Six ground wheels per mower each need a fixed axle, 2,400 a year. Measure from the inner face of the beam's inboard wall. The wheel turns on two sealed bearings, 20 × 47 × 14 mm, side by side from 65 to 93 mm; their inner rings are 28.6 mm across outside and must slide on by hand. A loose tube, bore 20.2 mm and length 31.4 mm, fills the space from there to the outboard wall at 124.4 mm. The stack of axle shoulder, inner rings and tube must be clamped between the walls. An M10 × 20 bolt enters from outside at each end, with 6.5 to 8 mm of its length taken up by the wall and what lies on it. A fitter can reach the axle only from below, and must stop it turning. The wheel may have to carry 1,720 N at 79 mm. Expect mud and water.

Hexagon bar gives the fitter something to hold. With 24 mm across flats, a spanner from below stops the axle while the bolts are tightened. Its corners measure 27.7 mm, so the shoulder at 65 mm bears on the 28.6 mm inner ring and stays off the outer one.

From there the bar is turned to 19.98 mm for the two bearings, a sliding fit, then to 19.9 mm so that they pass easily. The axle is 124.1 mm long, 0.3 mm short of the stack, so the bolts clamp rings and tube instead of bottoming on the axle.

Both ends are tapped M10, 21 mm deep, which takes the bolt's 12 to 13.5 mm with room to spare.

At 1,720 N the bending moment is 1,720 × 79 × 45.4 / 124.4 = 50 N m. On 20 mm that is 63 MPa, light work for C45. Zinc plating keeps off rust.

The part in build123d (millimetres):

```python
"""Axle."""

from build123d import *

CUT = Mode.SUBTRACT
PLATE = 4
SLIDE = 0.02
TRACK_X = 371
WHEEL_BEARING = (20, 47, 14, 28.6)  # bore, outside, width, inner ring
AXLE_SEAT_D = WHEEL_BEARING[0] - SLIDE
AXLE_AF, AXLE_THREAD_L, AXLE_DRILL_L = 24, 21, 25  # hexagon bar: a spanner holds it from below
BEAM_IN = 288
BEAM_OUT = 421
FORK_PLAY = 0.6  # a wheel set goes freely into the coated beam, whose walls its bolts then draw in
AXLE_L = BEAM_OUT - BEAM_IN - 2 * PLATE - FORK_PLAY
AXLE_SHOULDER = TRACK_X - WHEEL_BEARING[2] - BEAM_IN - PLATE
AXLE_END, AXLE_FREE_D = AXLE_L - 0.3, WHEEL_BEARING[0] - 0.1  # short, so that the bolts clamp the spacer


def outline(*corners):
    """A face through corners (u, v), or (u, v, radius) where they are rounded."""
    with BuildSketch() as face:
        Polygon(*[c[:2] for c in corners], align=None)
        for u, v, radius in (c for c in corners if len(c) > 2):
            fillet(face.vertices().sort_by_distance((u, v))[0], radius)
    return face.sketch


def turned(*profile):
    """Half a section, (diameter, z) corner by corner, to be revolved about z."""
    return Plane.XZ * outline(*[(c[0] / 2, *c[1:]) for c in profile])


seat, free, end = AXLE_SEAT_D, AXLE_FREE_D, AXLE_END
step = AXLE_SHOULDER + 2 * WHEEL_BEARING[2]
with BuildPart() as axle:
    with BuildSketch():
        RegularPolygon(AXLE_AF / 2, 6, major_radius=False)
    extrude(amount=end)
    revolve(turned((0, 0), (AXLE_AF - 2, 0), (AXLE_AF + 6, 4), (AXLE_AF + 6, AXLE_SHOULDER), (seat, AXLE_SHOULDER), (seat, step),
                   (free, step + 1), (free, end - 1), (free - 2, end), (0, end)), mode=Mode.INTERSECT)
    for z, way in ((0, 1), (end, -1)):
        bore = [(0, 0), (11, 0), (10, 0.5), (10, AXLE_THREAD_L), (8.5, AXLE_THREAD_L), (8.5, AXLE_DRILL_L), (0, AXLE_DRILL_L)]
        revolve(turned(*[(d, z + way * depth) for d, depth in bore]), mode=CUT)

result = axle.part
```
